This part closes the top of a magnet's U-shaped steel yoke, carries the flux to its legs and holds the fixed core. Positions are from the magnet's axis, heights from the yoke's foot.

- Legs: 6 mm thick, 58 mm wide, 60 mm apart inside, 106 mm high. Each has two 5.5 mm holes at 101 mm, 14 mm before and behind the axis. M5 screws reach 5 to 7 mm past the leg's inner face.
- Coil bobbin: ends at 96 mm.
- Core: 30 mm diameter, hung below the part on the axis, with an M8 thread. The plunger pulls it down with 1,010 N.
- Coil leads: two insulated wires rise 11 mm left of the axis, 22.5 mm in front of it on one magnet and 22.5 mm behind on the other. One design for both.
- Above one core only 3.5 mm is free.
- Air -25 to 70 °C.
- 6,000 a year, two per switch.

Bright flat bar of 60 x 10 mm already fits between the legs, so the plate is sawn off at 58 mm and only drilled and tapped. Mild steel carries flux well and is cheap; zinc protects it.

The flux of the 30 mm core, 707 mm² in section, splits toward two legs of 58 x 6 = 348 mm² each. Beside the lead holes the plate still has (58 - 16) x 10 = 420 mm², so it is not the bottleneck.

The screws set the 10 mm thickness, which also fills the height from bobbin to leg tops. Four M5 threads enter the edges, with 2.5 mm of steel above and below each. They are 10 mm deep, more than the screws reach.

The core's M8 screw is countersunk, because a raised head would not fit in the 3.5 mm above. Two 8 mm lead holes, one before and one behind the axis, let the same plate serve both magnets. Their upper edges are countersunk where the wires bend away.

The model, in CadQuery:

```python
"""Yoke plate. z = 0 at its top, 106 mm above the yoke's foot."""

import cadquery as cq

PLATE_T = 3
TAP_DRILL = {3: 2.5, 5: 4.2, 8: 6.8, 10: 8.5}
SIDE_PLATE_X = 97.5
LEFT_PLATE_X = 172.5
CAGE_X = (SIDE_PLATE_X + PLATE_T, LEFT_PLATE_X)
POST_THREAD = 10
YOKE_W = 58
YOKE_T = 6
YOKE_TOP_T = 10
YOKE_SCREW_D = 14
LEAD_HOLE, LEAD_HOLE_DIA = (-11, 22.5), 8  # in the yoke plate, over a notch in the bobbin


def tapped_hole(thread, deep, x):
    """A blind hole from x toward the middle, drilled three millimetres past its thread."""
    drill = TAP_DRILL[thread]
    end = x - deep - 3
    return (
        cq.Workplane("XY")
        .polyline([
            (x, 0),
            (x, thread / 2),
            (x - deep, thread / 2),
            (x - deep, drill / 2),
            (end, drill / 2),
            (end - 0.3 * drill, 0),
        ])
        .close()
        .revolve(360, (0, 0, 0), (1, 0, 0))
    )


half = (CAGE_X[1] - CAGE_X[0]) / 2 - YOKE_T

plate = (
    cq.Workplane("XY", origin=(0, 0, -YOKE_TOP_T))
    .box(2 * half, YOKE_W, YOKE_TOP_T, centered=(True, True, False))
    .faces(">Z")
    .workplane(origin=(0, 0, 0))
    .cskHole(8.5, 18, 90)
)

for s in (-1, 1):
    hole = tapped_hole(5, POST_THREAD, half).translate((0, s * YOKE_SCREW_D, -YOKE_TOP_T / 2))
    plate = plate.cut(hole).cut(hole.mirror("YZ"))

result = (
    plate.faces(">Z")
    .workplane(origin=(0, 0, 0))
    .pushPoints([(LEAD_HOLE[0], s * LEAD_HOLE[1]) for s in (-1, 1)])
    .cskHole(LEAD_HOLE_DIA, LEAD_HOLE_DIA + 2, 90)
)
```
